We need the face half of a small robot's head. The head turns 88° each way about a vertical axis. Heights start at the torso's top, where screw heads stand 1.6 mm high.

- Neck servo, inside: 19 mm wide, heights 6 to 43.5, front face 28.5 mm ahead of the axis.
- Rear half: meets this one in a plane 9.5 mm ahead of the axis.
- Carrier ears: 2 mm thick, ahead of that plane, with holes at x = ±13.8, height 39. Two 2 mm tapping screws come through from behind and stand 7 mm out of them.
- Eye board: 1.2 mm thick, its back 0.4 mm ahead of the servo, with 2 mm holes at x = ±5, height 29.5. It has no screws of its own. Its lamps are 4.8 mm across and 5.2 mm long, at x = ±13, height 28.5.

The robot topples onto its face at times. Indoor use; 1,000 a year.

Moulded ABS, 1.4 mm thick, lets one piece be face, lamp holder and screw anchor. It opens toward the rear, so boss, peg and lamp seat all release along the head's depth.

The eye board needs no screws. Two pegs enter its holes, with 3 mm shoulders against its front, and the servo 0.4 mm behind stops it from backing out. The lamps pass through 5 mm bores into flared eye sockets and reach 35.3 mm ahead of the axis. At the eyes the face has curved back by 0.95 mm, so a face with only its middle level with the lamps would leave them about 1 mm proud, to take the blow when the robot falls on its face. The face therefore reaches 37.3 mm in the middle and 36.35 mm at the eyes, and the lamps lie about 1 mm behind it there.

Bosses of 4.6 mm meet the carrier's ears. Their pilot holes are 9 mm deep, so the screws' 7 mm does not bottom.

The lower edge rises from 4.3 mm at the joint to about 5 mm at the face. It clears the torso's screw heads at every angle, and the slope serves as draft. The crown's edge and the cheeks are rounded. There is a notch to each side of the chin.

CAD program (build123d, mm):

```python
"""Head front."""

import math
from build123d import *

SERVO_L, SERVO_W = 38, 19
NEAR, FAR = SERVO_W / 2, SERVO_L - SERVO_W / 2
SERVO_MID = (FAR - NEAR) / 2
M2_PILOT = 1.6
DRAFT = 1
HEAD_WALL = 1.4
HEAD_ROWS = [(2, 7.8, 11.8, 13.9, 12.3, 9.6), (10, 10.2, 14.2, 15.3, 13.3, 10.2), (50, 17, 20.8, 21.8, 19.6, 14)]
FACE_Y, CREASE_Y, CHEEK_Y, SEAM_Y, TEMPLE_Y, NAPE_Y, OCCIPUT_Y = -37.3, -36.3, -32, -SERVO_MID, 8, 11.8, 12.4  # at the eyes the face stays 1 mm ahead of the lamps
CROWN, CHIN, HEAD_SLOPE = 48.5, 4.3, 1.5
DOME_R, CROWN_EDGE_R, CHEEK_R, TEMPLE_R = 160, 1, 8, 6  # the crown's arch from ear to ear, and the blends round it and down the flanks
JAW_NOTCH = [(0.2, 4.6), (6.3, 8.2, 2), (10.2, 4.6)]  # one to each side of the chin's point
EYE_X = 13
EYE_Z = 28.5
EYE_D = 7.5
LAMP_D = 4.8
EYE_FLOOR = -34
HEAD_SCREW_X = 13.8
HEAD_SCREW_Z = 39
HEAD_BOSS_D = 4.6
EAR_T = 2
LAMP_BOARD_T = 1.2
LAMP_PEGS = [(-5, 1), (5, 1)]
LAMP_PEG_D = 2
LAMP_BOARD_BACK = -FAR - 0.4
LAMP_BOARD_FACE = LAMP_BOARD_BACK - LAMP_BOARD_T
X, Y, Z = Vector(1, 0, 0), Vector(0, 1, 0), Vector(0, 0, 1)


def tan(degrees):
    return math.tan(math.radians(degrees))


def outline(corners):
    """A flat face through corners (x, y), or (x, y, radius) where they are rounded."""
    if sum(a[0] * b[1] - b[0] * a[1] for a, b in zip(corners, corners[1:] + corners[:1])) < 0:
        corners = corners[::-1]
    with BuildSketch() as sketch:
        Polygon(*[corner[:2] for corner in corners], align=None)
        for x, y, radius in (corner for corner in corners if len(corner) == 3):
            fillet(sketch.vertices().sort_by_distance((x, y, 0))[0], radius)
    return sketch.sketch


def head_section(row, way, wall):
    """The plan of the head's front (way -1) or rear (way 1) half at one height."""
    z, crease, cheek, seam, temple, nape = row
    flank, corner, end = ((cheek, CHEEK_Y), (crease, CREASE_Y), FACE_Y) if way < 0 else ((temple, TEMPLE_Y), (nape, NAPE_Y), OCCIPUT_Y)
    right = [Vector(seam - wall, SEAM_Y - way * bool(wall), z), Vector(flank[0] - wall, flank[1] - way * wall * 0.35, z), Vector(corner[0] - wall * 0.5, corner[1] - way * wall, z)]
    left = [Vector(-p.X, p.Y, z) for p in right]
    blend = (CHEEK_R if way < 0 else TEMPLE_R) - wall
    with BuildLine() as plan:
        FilletPolyline(*right, radius=blend)
        ThreePointArc(right[2], (0, end - way * wall, z), left[2])
        FilletPolyline(*left[::-1], radius=blend)
        Line(left[0], right[0])
    return plan.wire()


def head_body(way, wall):
    """Half the head as a solid, or with a wall the room inside it, which is open below."""
    reach = 30
    slope = reach * tan(HEAD_SLOPE)
    low = [(SEAM_Y - way * reach, CHIN - slope), (SEAM_Y + way * reach, CHIN + slope)] if not wall else [(SEAM_Y - way * reach, -50), (SEAM_Y + way * reach, -50)]
    profile = low + [(y, 2 * CROWN) for y, _ in low[::-1]]
    above_chin = Solid.extrude(Face(Wire.make_polygon([(-reach, y, z) for y, z in profile])), X * 2 * reach)
    dome = Solid.make_cone(DOME_R - wall + slope, DOME_R - wall - slope, 2 * reach, Plane((0, SEAM_Y - way * reach, CROWN - DOME_R), -Z, Y * way))
    body = (Solid.make_loft([head_section(row, way, wall) for row in HEAD_ROWS], ruled=True) & above_chin & dome).solid()
    brow = [edge for edge in body.faces().sort_by(Axis.Z)[-1].edges() if abs(edge.center().Y - SEAM_Y) > 0.1]
    return body if wall else body.fillet(CROWN_EDGE_R, brow)


def post(x, y, z, way, d, length, draft=DRAFT / 2 + 0.1):
    """A round boss or pin along the head's depth, which grows from its end at y."""
    return Solid.make_cone(d / 2, d / 2 + length * tan(draft), length, Plane((x, y, z), X, Y * way))


def head_front_room():
    bosses = [post(s * HEAD_SCREW_X, SEAM_Y - EAR_T, HEAD_SCREW_Z, -1, HEAD_BOSS_D, 30) for s in (-1, 1)]
    seats = [post(s * EYE_X, LAMP_BOARD_FACE - 0.3, EYE_Z, -1, EYE_D + 0.5, 7) for s in (-1, 1)]
    pegs = [post(x, y, EYE_Z + z, -1, d, 8) for x, z in LAMP_PEGS for y, d in ((LAMP_BOARD_BACK - 0.1, LAMP_PEG_D - 0.2), (LAMP_BOARD_FACE, LAMP_PEG_D + 1))]
    pilots = [post(s * HEAD_SCREW_X, SEAM_Y - EAR_T - 9, HEAD_SCREW_Z, 1, M2_PILOT - 0.1, 10) for s in (-1, 1)]
    bores = [post(s * EYE_X, EYE_FLOOR, EYE_Z, 1, LAMP_D + 0.2, 6) for s in (-1, 1)]
    return head_body(-1, HEAD_WALL).cut(*bosses, *seats, *pegs).fuse(*pilots, *bores)


def eye_sockets():
    return [Solid.make_cone(LAMP_D / 2 + 0.1, EYE_D / 2 + 0.5, 4, Plane((s * EYE_X, EYE_FLOOR, EYE_Z), X, -Y)) for s in (-1, 1)]


with BuildPart() as part:
    add(head_body(-1, 0))
    add(head_front_room(), mode=Mode.SUBTRACT)
    add(eye_sockets(), mode=Mode.SUBTRACT)
    with BuildSketch(Plane.XZ.offset(-CHEEK_Y - 1)):
        for s in (-1, 1):
            add(outline([(s * x, *rest) for x, *rest in JAW_NOTCH]))
    extrude(amount=CHEEK_Y - FACE_Y + 2, mode=Mode.SUBTRACT)

result = part.part
```
